- Turns with a switch's handle shaft and carries the pin that works a link and an interlock slide.
- Datum: shaft axis. The shaft's end is 19.9 mm in diameter with two flats 10 mm apart, against a 26 mm shoulder. An M6 screw with a 14 mm washer clamps the arm; the flats end 0.2 mm short of the arm's face under the washer, and their length can follow the arm.
- Pin: centre 48 mm from the axis, 122° anticlockwise from the line of the flats, seen from the handle's side. Its tail is 8 mm in diameter.
- Load: 42.5 N·m from the handle. At the end of travel the slide stops the pin with 1,670 N, at 32° to the arm's length and 6.25 mm beyond its handle-side face.
- Room: a swinging part comes within 20.9 mm of the shaft's axis.
- Greased, indoors. One a switch, 1,500 switches a year.

The pin overhangs, so the arm is bent sideways as well as in its own plane. It is 4 mm thick and 22 wide. The stop's force acts 8.25 mm from mid-thickness: 1,670 x 8.25 x cos 32° is 11.7 N·m, or 200 MPa out of plane, and the rest of that moment twists the arm. The turning force, 885 N, adds about 90 MPa where the arm meets its hub.

The flats are worse placed than they look. Torque bears on their ends, with 6 x 42,500 / (3.8 x 17.2²) = 227 MPa before any play is counted. Both figures speak for 42CrMo4 over plain structural steel.

The hub is a 38 mm disc, which leaves 1.9 mm to the swinging part. Its hole is 20.2 mm with flats 10.25 apart, and the 14 mm washer bridges them. The pin's hole is 8.2 mm. The arm is flat, so laser cutting finishes its shape; it is then deburred and zinc plated.

The model, in OpenSCAD:

```openscad
// Drive arm.

$fn = 96;

LEVER = 4;
TAIL = 8;
SHAFT_D = 20;
SHAFT_FLATS = 10;
ARM_R = 48;
ARM_ANGLE = 122;

function polar(radius, angle) = radius * [cos(angle), sin(angle)];

ARM_PIN = polar(ARM_R, ARM_ANGLE);

module slot(start, end, width) {
    hull()
        for (p = [start, end])
            translate(p) circle(d = width);
}

module shaft_hole() {
    intersection() {
        circle(SHAFT_D / 2 + 0.1);
        square([2 * SHAFT_D, SHAFT_FLATS + 0.25], center = true);
    }
}

module arm() {
    rotate([90, 0, 90])
        linear_extrude(LEVER)
            difference() {
                union() {
                    circle(19);
                    slot([0, 0], ARM_PIN, 22);
                }
                shaft_hole();
                translate(ARM_PIN) circle(d = TAIL + 0.2);
            }
}

arm();
```
